- Runs inside a long tension spring on a robot arm. Together with a tube it stops the spring from whipping, and catches it if it breaks.
- The spring's two end pins are between 448 and 566 mm apart as the arm swings.
- Measured from the upper pin: a socket, 9.7 mm in diameter, opens at 61 mm and has its floor at 44 mm. The part is fixed in there.
- Measured from the lower pin: the tube runs from 61 to 361 mm, with a bore of 9.675 mm. Below it a 9.7 mm hole goes on to a floor at 44 mm.
- It slides at every arm movement, with hardly any side load.
- Two per robot, 2,000 a year.

Two positions fix the length. With the pins 448 mm apart, the rod mustn't strike the floor below the tube: 448 - 44 - 44 = 360 mm at most. At 566 mm it must still be well inside: 566 - 44 - 361 = 161 mm just reaches the tube's mouth. I take 300 mm. That leaves 60 mm free at the short end and 139 mm of overlap at the long end, nearly fifteen diameters.

The diameter is a stock size, 9.525 mm. It has 0.15 mm of play in the tube, so it slides, and 0.175 mm in the socket, a gap that retaining compound fills. Ground C45 bar already has the surface for sliding, so the part is only sawn to length, deburred at both ends and oiled. With 0.075 mm of play a side, a saw burr would jam in the tube or score it. Before fixing, the socket and the 17 mm of rod that go into it are degreased: on oil the compound holds poorly, and a loose rod would drop into the tube and no longer catch a broken spring. Threads or shoulders would add work and hold no better under this load.

The part in FreeCAD (millimetres):

```python
"""Guide rod. z = 0 is its fixed end, on the socket's floor 44 mm from the upper pin; z runs toward the lower pin."""

import FreeCAD as App
import Part
from FreeCAD import Vector

GUIDE_ROD = 9.525
GUIDE_LENGTH = 300

result = Part.makeCylinder(GUIDE_ROD / 2, GUIDE_LENGTH)
Part.show(result)
```
